The drone's battery has a two-part housing, and this is its rear half. Each aircraft carries two packs, so we need 400 a year.

Take the centre of the joint between the halves as datum: X right, Y up, Z rearward, in mm. This is for the left pack; the right one is the same, rolled half a turn. The front half's rim is 62 × 85 with 6 mm corners and a 1.5 wall; its locating tongues reach 2 mm into us, and the two rims are glued together. The lithium cell stack, 50 wide and 77 high, reaches z = 77.5 and may swell by 10% in width. Foam pads, 4 mm thick as fitted, hold it off our end wall. A latch closes at z = 83.05.

The bay's floor and roof are at y = ±45. Guide grooves 2.5 wide, between rails 2 high, run at x = 14 in the roof and x = 6 in the floor. A 28 × 9 charge gauge is stuck on the rear face at x = −3, with a 16 × 4 body behind it that reaches 5.5 in from that face.

In the hardest climb the 1.35 kg pack bears on the bay with 28 N. Expect spray and rough handling.

Lithium cells call for a flame-retardant housing, so this is a cup moulded in PC-ABS V0, drawn straight off its core. The wall is 1.5 mm, matching the front half's rim. Each side leans in by 0.8 mm over 81 mm for draft. That still leaves about 57 mm inside at the far end, against 55 mm for swollen cells. The last 2 mm are bevelled, and the end stops at 83 mm, just short of the latch.

Two keels guide the pack. They stand 2.3 mm proud at the rim, 0.2 mm short of floor and roof. They are 2.3 mm wide there, with 0.1 mm a side in the groove, and narrow to 0.9 mm so that they release from the mould. Their unequal places match the grooves.

A 22 × 5 mm window passes the gauge's body and leaves a border of 3 mm at the ends and 2 mm along the sides for its adhesive. On a flat end the body would reach z = 77.5, where the cells begin, with no gap: a drop could drive the cells onto it, pierce a pouch and start a fire. So the gauge's seat is raised by 4 mm, on a hollow boss 29 × 10 mm at its foot with 1.5 mm walls. The body ends flush with the inside of the end wall, at z = 81.5, and 4 mm from the cells. If a drop on the boss bends the end wall in, the wall round the body meets the cells together with it, so the body's edges don't stand proud. The hollow also leaves 5 mm at each end of the body for its leads. The latch reaches in only to x = 14, and clears the boss by 2.5 mm.

The model, in FreeCAD:

```python
"""Rear case."""

import FreeCAD as App
import Part
from FreeCAD import Vector

DECK_Z = 298
LID_Z = 388
BAY_H = LID_Z - DECK_Z
PACK_Y = 37
PACK_HALF = 83
PACK_W = 62
PACK_H = 85
PACK_WALL = 1.5
PACK_TIERS = ((0, 0), (81, 0.8), (83, 2.6))
KEEL_Y = {1: 23, -1: 31}  # the left pack's upper and lower keels: unlike, so that a pack goes in one way only
KEEL_L = 78
KEEL_W = (2.3, 0.9)
KEEL_GAP = (0.2, 0.9)
GAUGE_Y, GAUGE = 3, (28, 9)
GAUGE_BOSS, GAUGE_LIFT = (29, 10), 4  # lifts the gauge's body clear of the cells


def shifted(points, by):
    """A polyline moved sideways to its left, with mitred corners."""
    normals = [Vector(a[1] - b[1], b[0] - a[0], 0).normalize() for a, b in zip(points, points[1:])]
    moved = []
    for p, a, b in zip(points, [normals[0], *normals], [*normals, normals[-1]]):
        q = Vector(p[0], p[1], 0) + (a + b) * (by / (1 + a.dot(b)))
        moved.append((q.x, q.y))
    return moved


def rounded(length, width, radius, z=0):
    """The wire of a centred rectangle with round corners."""
    x, y = length / 2, width / 2
    u, v = x - radius, y - radius
    up = Vector(0, 0, 1)
    return Part.Wire([
        Part.makeLine(Vector(x, -v, z), Vector(x, v, z)),
        Part.makeCircle(radius, Vector(u, v, z), up, 0, 90),
        Part.makeLine(Vector(u, y, z), Vector(-u, y, z)),
        Part.makeCircle(radius, Vector(-u, v, z), up, 90, 180),
        Part.makeLine(Vector(-x, v, z), Vector(-x, -v, z)),
        Part.makeCircle(radius, Vector(-u, -v, z), up, 180, 270),
        Part.makeLine(Vector(-u, -y, z), Vector(u, -y, z)),
        Part.makeCircle(radius, Vector(u, -v, z), up, 270, 360),
    ])


def plan(size, radius, inset=0, z=0):
    return rounded(size[0] - 2 * inset, size[1] - 2 * inset, max(radius - inset, 2), z)


def tiers(size, radius, levels, wall=0):
    """A faceted cover as one solid; with a wall, the room inside it."""
    line = shifted([*levels, (levels[-1][0], levels[-1][1] + 10)], wall)[:-1]
    return Part.makeLoft([plan(size, radius, inset, z if k else 0) for k, (z, inset) in enumerate(line)], True, True)


def pack_body(wall=0):
    return tiers((PACK_W, PACK_H), 6, PACK_TIERS, wall)


def leaning_rib(x, y0, y1, z0, z1, w0, w1, lean0, lean1):
    """A rib along a drafted wall of a cup: its two edges lean in, and its width runs from w0 to w1."""
    wires = []
    for z, w, a, b in ((z0, w0, y0, y1), (z1, w1, y0 - lean0, y1 - lean1)):
        wires.append(Part.makePolygon([
            Vector(x - w / 2, a, z),
            Vector(x + w / 2, a, z),
            Vector(x + w / 2, b, z),
            Vector(x - w / 2, b, z),
            Vector(x - w / 2, a, z),
        ]))
    return Part.makeLoft(wires, True, True)


def pack_cup(hand):
    cup = pack_body()
    for s, y in KEEL_Y.items():  # keels
        keel = leaning_rib(hand * (y - PACK_Y), s * (PACK_H / 2 - 0.7), s * (BAY_H / 2 - KEEL_GAP[0]), 0, KEEL_L, *KEEL_W, s * 0.8, s * (KEEL_GAP[1] - KEEL_GAP[0]))
        cup = cup.fuse(keel).removeSplitter()
    return cup.cut(pack_body(PACK_WALL)).removeSplitter()


case = pack_cup(-1)

# the gauge's boss, then its hollow, which opens into the cup
boss_at = Vector(-GAUGE_Y, 0, PACK_HALF - PACK_WALL)
boss_tiers = ((0, 0), (PACK_WALL + GAUGE_LIFT, 0.1))
case = case.fuse(tiers(GAUGE_BOSS, 3.5, boss_tiers).translated(boss_at)).removeSplitter()
case = case.cut(tiers(GAUGE_BOSS, 3.5, boss_tiers, PACK_WALL).translated(boss_at)).removeSplitter()

window = Part.Face(rounded(GAUGE[0] - 6, GAUGE[1] - 4, 2)).extrude(Vector(0, 0, -2))
case = case.cut(window.translated(Vector(-GAUGE_Y, 0, PACK_HALF + GAUGE_LIFT))).removeSplitter()

result = case
Part.show(result)
```
